We need a piece that joins a robot's upper-arm tube to the side port of a joint, 8,000 a year. Measure from the port's rim, z away from the joint.

The port is Ø116 outside, with a recess Ø112 and 7.5 mm deep. In its floor are M4 threads on radius 50, every 30° from 15°. A radial M4 screw comes through its wall at z = -4, at 0°, and must find a thread.

The aluminium tube has a Ø86 end, 79 mm bore, and ends at z = -4.5. It is bonded in. A 3 x 16 mm dowel at z = -2.5, at 180°, clocks it through a notch in its end. The tube is Ø87 beyond z = 29.5.

The joint passes up to 207 N·m in bending or twist. Screws must be reachable from the tube's side with the tube in place. Splashing water must stay out.

Everything but the holes is round about one axis, so I turn it from 6061-T6 tube and drill it.

The Ø86.1 socket runs from z = -4.5 to 29.5. Over those 34 mm, 207 N·m of bending shears the adhesive at 207,000 / (π × 43² × 34) = 1.05 MPa. A 3 mm lip below it stops the tube.

Eight M4 screws in four pairs go in from the tube's side. At 3 N·m they hold about 8 × 3,750 × 0.15 × 0.05 = 225 N·m by friction. Their heads sit at z = 10.5 in 7.5 mm pockets, which leaves 3.2 mm of wall to the socket.

The Ø111.9 spigot bears on the recess floor, so the outer shoulder stays 0.1 mm off the rim. A 1.4 mm chamfer at its foot houses an O-ring. That ring lies outside the eight screws, so alone it would let splashing water creep under the heads and down the 4.5 mm holes into the joint. Each screw therefore goes in with a ring of neutral-cure silicone sealant under its head, and is tightened while that is wet, so that the surplus squeezes out and the head still bears on its seat. A screw that has been undone needs fresh sealant. Outside, a curve falls from Ø116 to Ø93.2, where 3.5 mm of wall is left. Tumbling rounds the pocket edges before the powder coat.

CAD program (FreeCAD, mm):

```python
"""Collar."""

import FreeCAD as App
import Part
from FreeCAD import Vector
import math

SPIGOT_PLAY = 0.12
BOND = 0.06
LEAD_IN = 0.4
CLOSE = 0.01
PITCH = {2: 0.4, 2.5: 0.45, 3: 0.5, 4: 0.7, 6: 1}
CLEARANCE = {2: 2.2, 2.5: 2.7, 3: 3.4, 4: 4.5}
COUNTERBORE = {2: 4.2, 3: 6, 4: 7.5}
CORD_CORNER = 1.4
KEY_D = 3


def spaced(count):
    return [360 * k / count for k in range(count)]


def lean(depth, angle):
    return depth * math.tan(math.radians(angle))


class Large:
    port_d = 116
    flange_d, recess = 112, 7.5
    screw, coupling_r = 4, 50
    position_depth, position_length = 4, 10


LARGE = Large()
UPPER_TUBE_D, UPPER_TUBE_WALL = 87, 4
UPPER_SEAT_D, COLLAR_KEY_Z, COLLAR_KEY_LENGTH = 86, -2.5, 16  # the tube's turned ends, and the dowel in their notch
COLLAR_CURVE = [(58, 3), (56.2, 11), (50.5, 19.5), (47.6, 24.5), (46.6, 29.5)]  # radius, height above the port's rim
COLLAR_ANGLES = [a + side for a in spaced(4) for side in (-15, 15)]
COLLAR_SEAT, COLLAR_STOP, COLLAR_SCREW_LENGTH = 10.5, -4.5, 25  # screw heads and tube end, from the port's rim


def broken(corners):
    """The points (r, z) of a half section; a third number is a chamfer on that corner."""
    points = []
    for before, corner, after in zip(corners[-1:] + corners[:-1], corners, corners[1:] + corners[:1]):
        r, z = corner[:2]
        for other in (before, after) if len(corner) == 3 else ():
            share = corner[2] / math.hypot(other[0] - r, other[1] - z)
            points.append((r + (other[0] - r) * share, z + (other[1] - z) * share))
        if len(corner) == 2:
            points.append(corner)
    return points


def thread_depths(d, engaged):
    """Depths of the thread and of its drilled hole for a screw that enters so far."""
    return round(engaged + 1.6 * PITCH[d], 1), round(engaged + 3.6 * PITCH[d], 1)


def tapped(d, engaged):
    """A blind tapped hole below z = 0."""
    (thread, drilled), core = thread_depths(d, engaged), (d - PITCH[d]) / 2
    tip = lean(core, 20)
    hole = Part.makeCylinder(d / 2, thread, Vector(0, 0, -thread))
    drill = Part.makeCylinder(core, drilled, Vector(0, 0, -drilled))
    point = Part.makeCone(0, core, tip, Vector(0, 0, -drilled - tip))
    return hole.multiFuse([drill, point]).removeSplitter()


def counterbored(d, grip, sunk):
    """A screw's hole, its head seated on z = 0."""
    head = Part.makeCylinder(COUNTERBORE[d] / 2, sunk)
    shank = Part.makeCylinder(CLEARANCE[d] / 2, grip, Vector(0, 0, -grip))
    return head.fuse(shank).removeSplitter()


def position_engaged(m):
    return m.position_length - (m.port_d - m.flange_d) / 2


def collar_section():
    """The straight faces, from one end of its curve round to the other; the origin lies on the port's rim."""
    m, bore, socket = LARGE, UPPER_TUBE_D / 2 - UPPER_TUBE_WALL, UPPER_SEAT_D / 2 + BOND
    spigot, top = (m.flange_d - SPIGOT_PLAY) / 2, COLLAR_CURVE[-1][1]
    return [COLLAR_CURVE[-1], (socket, top, LEAD_IN), (socket, COLLAR_STOP), (bore, COLLAR_STOP), (bore, -m.recess, LEAD_IN),
            (spigot, -m.recess, CORD_CORNER), (spigot, 0.1), (m.port_d / 2, 0.1), COLLAR_CURVE[0]]


def make_collar():
    m, top = LARGE, COLLAR_CURVE[-1][1]
    curve = [Vector(r, 0, z) for r, z in COLLAR_CURVE]
    straight = Part.makePolygon([Vector(r, 0, z) for r, z in broken(collar_section())])
    profile = Part.Wire([Part.Arc(*curve[:3]).toShape(), Part.Arc(*curve[2:]).toShape()] + straight.Edges)
    collar = Part.Face(profile).revolve(Vector(0, 0, 0), Vector(0, 0, 1), 360)
    # Turned so that the seam of the upper curve falls in a counterbore.
    collar = collar.rotated(Vector(0, 0, 0), Vector(0, 0, 1), COLLAR_ANGLES[1])

    # The O-ring lies outside these screws, so their heads are bedded in silicone sealant.
    screw_hole = counterbored(m.screw, COLLAR_SCREW_LENGTH, top)
    holes = []
    for angle in COLLAR_ANGLES:
        a = math.radians(angle)
        holes.append(screw_hole.translated(Vector(m.coupling_r * math.cos(a), m.coupling_r * math.sin(a), COLLAR_SEAT)))

    position_hole = tapped(m.screw, position_engaged(m)).rotated(Vector(0, 0, 0), Vector(0, 1, 0), 90)
    holes.append(position_hole.translated(Vector(m.flange_d / 2, 0, -m.position_depth)))

    key_start = Vector(0.3 - m.flange_d / 2 - COLLAR_KEY_LENGTH, 0, COLLAR_KEY_Z)
    holes.append(Part.makeCylinder((KEY_D - CLOSE) / 2, 2 * COLLAR_KEY_LENGTH, key_start, Vector(1, 0, 0)))

    for hole in holes:
        collar = collar.cut(hole)
    return collar


result = make_collar()
Part.show(result)
```
